Four of these per machine, 400 a year, hold the electronics housing of an indoor tug above its floor plate. Each stands between the top of an 8 mm plate and the underside of a 3 mm sheet, 172 mm apart, with a 9 mm hole in both on the same vertical axis; the housing must lift off from above for repairs. One post carries about 250 N along its axis, from its share of a 40 kg housing and a hand pushing on the display, and at the tightest place another piece's edge lies 13 mm from the axis at the foot.

The gap fixes the length at 172 mm, and facing both ends of a sawn bar holds it closely enough for four posts to share the load. Bright 6061 bar needs no work on its outside.

Both ends are tapped M8, 16 mm deep, to suit the 9 mm holes. The housing then comes away with the upper screws while the posts stay on the floor plate.

A 20 mm bar leaves 6 mm of metal around the thread and 3 mm to the nearest neighbour. Strength doesn't set the size: around the thread, 250 N on 264 mm² is about 1 MPa. The post is the same at both ends, so it can't be fitted upside down, and 0.5 mm chamfers take off the sharp rims.

The model, in OpenSCAD:

```openscad
// Post.

$fn = 96;
eps = 0.01;

BASE_Z = 32;
BASE_T = 8;
BASE_TOP = BASE_Z + BASE_T;
MID_TOP = 215;
MID_T = 3;
POST_D = 20;
POST_CHAMFER = 0.5;

POST_L = MID_TOP - MID_T - BASE_TOP;
POST_THREAD = 16;

// M8
THREAD_D = 8;
PITCH = 1.25;
TAP_DRILL = 6.8;

// The thread, the tap drill three pitches deeper, and the drill's point.
module tap_blind(depth) {
    core = TAP_DRILL / 2;
    floor_z = depth + 3 * PITCH;
    rotate_extrude()
        polygon([
            [0, eps],
            [THREAD_D / 2, eps],
            [THREAD_D / 2, -depth],
            [core, -depth],
            [core, -floor_z],
            [0, -floor_z - core * tan(31)]
        ]);
}

module post_blank(length) {
    r = POST_D / 2;
    c = POST_CHAMFER;
    rotate_extrude()
        polygon([
            [0, 0],
            [r - c, 0],
            [r, c],
            [r, length - c],
            [r - c, length],
            [0, length]
        ]);
}

difference() {
    post_blank(POST_L);
    translate([0, 0, POST_L]) tap_blind(POST_THREAD);
    mirror([0, 0, 1]) tap_blind(POST_THREAD);
}
```
